The front of a tracked robot's steel hull needs a wall that meets rubble first. It stands between two side plates whose inner faces are 354 mm apart, and leans forward 17.6 degrees from upright. Take the upper outer edge of the floor's 5 mm thick upturned lip as datum: the wall continues the lip's outer face from there, and the underside of the hull's top frame is reached 178 mm up that slope. A battery's upright face stands 27 mm behind the datum, measured level. The tracks can push the wall against an obstacle with 5.3 kN. Weight is welcome here, because the robot tends to tip back about wheels 620 mm behind this wall. We build 100 robots a year.

Pushed at its centre, the wall bends between the side plates with 5,300 × 354 / 4 = 469,000 N mm. A 5 mm plate like the floor would see about 650 MPa and yield. At 20 mm the stress is about 41 MPa, which leaves a reserve for blows that I can't calculate.

The thickness also puts 9.5 kg where it helps: 9.5 × 9.81 × 0.62 = 58 N m against tipping. The plate's lower inner corner still stays 8 mm clear of the battery.

It is a plain rectangle, 172 × 354 × 20 mm, laser-cut from S355 so that it welds to the hull. All edges are square. Because the plate leans, only its inner top edge touches the frame above. That leaves a wedge about 6 mm high at the outer face, which takes the weld.

CAD program (OpenSCAD, mm):

```openscad
// Nose plate. From the belly's lip up to the rim, which its inner edge meets.
// Drawn lying flat: the origin is the middle of its lower outer edge, which lies on the datum; x runs up the slope, z inward.

$fn = 96;

HULL_HALF = 185;
SIDE_T = 8;
HULL_IN = HULL_HALF - SIDE_T;
HULL_FLOOR = 120;
HULL_TOP = 328;
NOSE_FOOT = 800;
NOSE_X = 872;
NOSE_LIP = 40;  // the belly's lip
NOSE_PLATE_T = 20;  // the plate over it that meets debris
NOSE_SLOPE = atan2(HULL_TOP - HULL_FLOOR, NOSE_X - 6 - NOSE_FOOT);  // angle from the floor

length = (HULL_TOP - HULL_FLOOR - NOSE_PLATE_T * cos(NOSE_SLOPE)) / sin(NOSE_SLOPE) - NOSE_LIP;

module plate() {
    translate([0, -HULL_IN, 0])
        cube([length, 2 * HULL_IN, NOSE_PLATE_T]);
}

plate();
```
